Two side plates, alike, carry the drone's cargo release; 20 a year. Coordinates are in mm from the load's line at the height of the lever's pivot, x towards the latch, y up.

- **Bushes,** 21 outside, 12 long, plus a flange 27 across and 3 thick on the plate's inner face, so that the bore is 15 long: pivot (-26, 0), latch (84, -23.5). At the proof pull each plate takes 2.25 kN and 0.7 kN there.
- **Suspension:** M8 bolts at (±14, 67).
- **Load ring:** 12 mm bar, hanging at x = 0 on the lever, whose top is at y = 6. It must drop out downward, but not slip sideways while the lever is shut.
- **Lever:** underside at y = -16. A hand must be able to push it up between the ring and x = 58.
- **Gear motor:** M4 screws at x = 69 and 99, y = 11.5 and -36.5.
- **Stop pins,** 6 mm: (17.7, 10.1), (-39.8, -30.9), (75, 28.5), (106.7, -20.8).
- **Sensors,** M8 x 1: (44, 2), (84, 18.5).
- **Spring post,** 4 mm: (22, 30).

So many holes have to agree between two plates that both are cut to one outline and drilled in one jig. The seats of bushes and pins are reamed, and the sensors' holes are tapped.

The plate is 15 mm 7075, cut by laser. The thickness is there for the fittings: it takes the whole 12 mm bush and holds the pins square. The load itself is mild, as 2.25 kN on a bush of 15 mm bore and 15 mm length is 10 MPa.

A slot 16 mm wide rises from below to y = 22. The ring's bar, lying on the lever, reaches y = 18, so it has 4 mm above it and 2 mm on each side. The slot keeps it from sliding along the lever.

From the slot towards x = 58 the lower edge is cut back to between y = -2 and -9, and ends in a rounded corner. Up to that corner, at about x = 51, at least 7 mm of the lever is bare for the hand.

The model, in CadQuery:

```python
"""Hook cheek."""

import math
import cadquery as cq

BOLT_HOLE = 8.5
M4_HOLE = 4.5
SENSOR_D = 8
WORM_BOX_L = 58  # gearbox length
WORM_END = 18  # from the shaft to the gearbox's far end
WORM_HX = 48  # fixing holes, along the gearbox
WORM_HY = 30  # fixing holes, across
HOOK_OPEN = 80
HOOK_LIFT = 1.5  # degrees that the lever can be pushed past shut, so that the latch snaps in 3 mm under its tip
HOOK_HUB = 16
HOOK_SEAT = 6
AXLE_X = -26
AXLE_D = 15
BUSH_D = 21
LATCH_X, LATCH_Z = 84, -HOOK_HUB - AXLE_D / 2
LATCH_OPEN = 60
LEVER_W = 12
LEVER_STOP_ARMS, LEVER_SPRING_ARM, LEVER_SENSOR_ARM = (52, 21), 30, 42
ANCHOR_D = 4
SPRING_ANCHOR = (22, 30)
SHUT_SENSOR = (44, 2)
CHEEK_T = 15
CHEEK_X = (-52, 116)
CHEEK_Z = (-46, 80)
CHEEK_SLOPE = (30, 26)
THROAT_W = 16
THROAT_Z = 14
FINGER_X, FINGER_Z = 58, (-2, -10)  # the cheeks are cut back from the throat to here, and leave the lever bare for the hand
YOKE_BOLTS = [(-14, 67), (14, 67)]
DOWEL_D = 6
DOWEL_SEAT = 5.98
HOOK_STOP_ARMS = (44, 28)
GEARBOX_HOLES = [(WORM_END - WORM_BOX_L / 2 + a * WORM_HX / 2, b * WORM_HY / 2) for a in (-1, 1) for b in (-1, 1)]


def polar(radius, angle):
    return cq.Vector(radius * math.cos(math.radians(angle)), radius * math.sin(math.radians(angle)))


AXLE, LATCH = cq.Vector(AXLE_X, 0), cq.Vector(LATCH_X, LATCH_Z)
GEARBOX_SCREWS = [LATCH + cq.Vector(y, -x) for x, y in GEARBOX_HOLES]  # the motor points up
HOOK_STOPS = [
    AXLE + polar(HOOK_STOP_ARMS[0], HOOK_LIFT) + polar(HOOK_SEAT + DOWEL_D / 2, HOOK_LIFT + 90),
    AXLE + polar(HOOK_STOP_ARMS[1], -HOOK_OPEN) + polar(HOOK_HUB + DOWEL_D / 2, -HOOK_OPEN - 90),
]
LATCH_STOPS = [LATCH + polar(arm, angle) + polar((DOWEL_D + LEVER_W) / 2, angle + side * 90) for arm, angle, side in zip(LEVER_STOP_ARMS, (90, 90 - LATCH_OPEN), (1, -1))]
SENSORS = [cq.Vector(SHUT_SENSOR), LATCH + cq.Vector(0, LEVER_SENSOR_ARM)]  # see the load lever shut, and the latch home
ANCHORS = [cq.Vector(SPRING_ANCHOR), LATCH + cq.Vector(0, LEVER_SPRING_ARM)]
CHEEK_HOLES = [([AXLE, LATCH], BUSH_D), (HOOK_STOPS + LATCH_STOPS, DOWEL_SEAT), (YOKE_BOLTS, BOLT_HOLE), (GEARBOX_SCREWS, M4_HOLE), (ANCHORS[:1], ANCHOR_D), (SENSORS, SENSOR_D)]

(left, right), (bottom, top), throat = CHEEK_X, CHEEK_Z, THROAT_W / 2
under = [(throat, FINGER_Z[0]), (FINGER_X, FINGER_Z[1]), (FINGER_X, bottom), (right, bottom)]
cheek = (
    cq.Workplane("XY")
    .moveTo(left, bottom)
    .lineTo(-throat, bottom)
    .lineTo(-throat, THROAT_Z)
    .threePointArc((0, THROAT_Z + throat), (throat, THROAT_Z))  # shuts the load ring in
    .polyline(
        under + [(right, CHEEK_SLOPE[1]), (CHEEK_SLOPE[0], top), (-CHEEK_SLOPE[0], top), (left, CHEEK_SLOPE[1])],
        includeCurrent=True,
    )
    .close()
    .extrude(CHEEK_T)
    .edges("|Z")
    .filter(lambda e: not THROAT_Z - 1 < e.Center().y < THROAT_Z + throat + 1)
    .fillet(8)
)
for places, d in CHEEK_HOLES:
    cheek = cheek.cut(cq.Workplane("XY").pushPoints(places).circle(d / 2).extrude(CHEEK_T))

result = cheek
```
